- Anchors a tubular post, with a listening head on top, to the deck of a mobile robot.
- Datum: the foot's underside, on the post axis. Angles run from straight ahead toward the left.
- Post: 60 mm outside, 56 mm bore, standing on the foot 6 mm above the datum. Its 4.5 mm holes are at height 24, at 30, 150 and 270 degrees. An 18 mm hole at height 27, at 90 degrees, lets the cable's bush through.
- Deck: four M5 threads on an 80 mm circle, at 45 degrees to straight ahead, and a 4 mm dowel 40 mm behind the axis. A 2 mm rubber pad lies between deck and foot.
- A cable comes down inside the post and leaves to the left (90 degrees) at height 27, through a bush that needs a 16 mm hole.
- Load: 50 N sideways, 435 mm above the datum.
- The head's direction must return to within 2 degrees when the post is taken off and refitted.
- Dry rooms; 30 a year.

The side load puts 50 × 429 = 21.5 N m on the point where the post meets the foot. I let the post slip over a long spigot and stand on a flange, both turned from one piece of 6061-T6, so there is no weld to distort them.

The spigot is 55.7 mm across, 0.3 mm under the tube's bore, and 34 mm long. Its inside is bored to 44 mm, which gives the cable room and leaves a 5.85 mm wall. That holds about eight turns of M4 for the three cross screws. Stress at the root is about 2 MPa, and about 3 MPa beside the cable port.

The flange is 100 mm across and 6 mm thick. Two deck screws share the pull across 56.6 mm, about 190 N each. A 4.1 mm hole over the dowel fixes the foot's direction. The cross screws have about 0.25 mm of play in the post's holes, or 0.5 degree each way. The three screw holes would also line up with the post turned by 120 degrees, but then the post covers the cable port and the bush can't go in.

CAD program (build123d, mm):

```python
"""Post foot."""

from build123d import *

CLEAR = {3: 3.4, 4: 4.5, 5: 5.5, 6: 6.6}  # ISO 273 medium
POST_D, POST_WALL = 60, 2
SPIGOT_D = POST_D - 2 * POST_WALL - 0.3
FOOT_D = 100
FOOT_T = 6
FOOT_H = 40
FOOT_BORE = 25
FOOT_PCD = 80
FOOT_SCREW_Z, FOOT_SCREW_AZIMUTHS, FOOT_PORT_Z, FOOT_PORT_D = 24, (30, 150, 270), 27, 16
NECK_ROOM = 44
AHEAD = (0, -1, 0)
ON = (Align.CENTER, Align.CENTER, Align.MIN)
CUT = Mode.SUBTRACT


def heading(azimuth):
    """The level direction so many degrees to the left of straight ahead."""
    return Vector(AHEAD).rotate(Axis.Z, azimuth)


def circle_of(pcd, count=4, start=45):
    return [tuple(Vector(pcd / 2, 0).rotate(Axis.Z, start + 360 * k / count))[:2] for k in range(count)]


def frame(origin, z_dir, x_dir=None):
    return Plane(origin=origin, z_dir=z_dir, x_dir=x_dir).location


def disc(d, z0, z1, mode=Mode.ADD, at=((0, 0),)):
    """A round boss or bore between two heights."""
    with Locations(*[(x, y, min(z0, z1)) for x, y in at]):
        Cylinder(d / 2, abs(z1 - z0), align=ON, mode=mode)


def cross_holes(d, z, azimuths, r0, r1):
    with Locations(*[frame(heading(a) * r0 + (0, 0, z), heading(a)) for a in azimuths]):
        Cylinder(d / 2, r1 - r0, align=ON, mode=CUT)


def rims(piece, *circles):
    """The round edges with these diameters and heights."""
    return [e for e in piece.edges().filter_by(GeomType.CIRCLE) for d, z in circles if abs(e.radius - d / 2) < 0.01 and abs(e.arc_center.Z - z) < 0.01]


FOOT_DOWEL = (0, FOOT_PCD / 2)

with BuildPart() as foot:
    disc(FOOT_D, 0, FOOT_T)
    disc(SPIGOT_D, FOOT_T, FOOT_H)
    disc(FOOT_BORE, 0, FOOT_T, CUT)
    disc(NECK_ROOM, FOOT_T, FOOT_H, CUT)
    chamfer(rims(foot, (SPIGOT_D, FOOT_H), (NECK_ROOM, FOOT_H), (FOOT_D, FOOT_T), (FOOT_D, 0)), 1)
    disc(CLEAR[5], 0, FOOT_T, CUT, circle_of(FOOT_PCD))
    disc(4.1, 0, FOOT_T, CUT, [FOOT_DOWEL])
    cross_holes(4, FOOT_SCREW_Z, FOOT_SCREW_AZIMUTHS, 0, POST_D)
    cross_holes(FOOT_PORT_D, FOOT_PORT_Z, [90], 0, POST_D)

result = foot.part
```
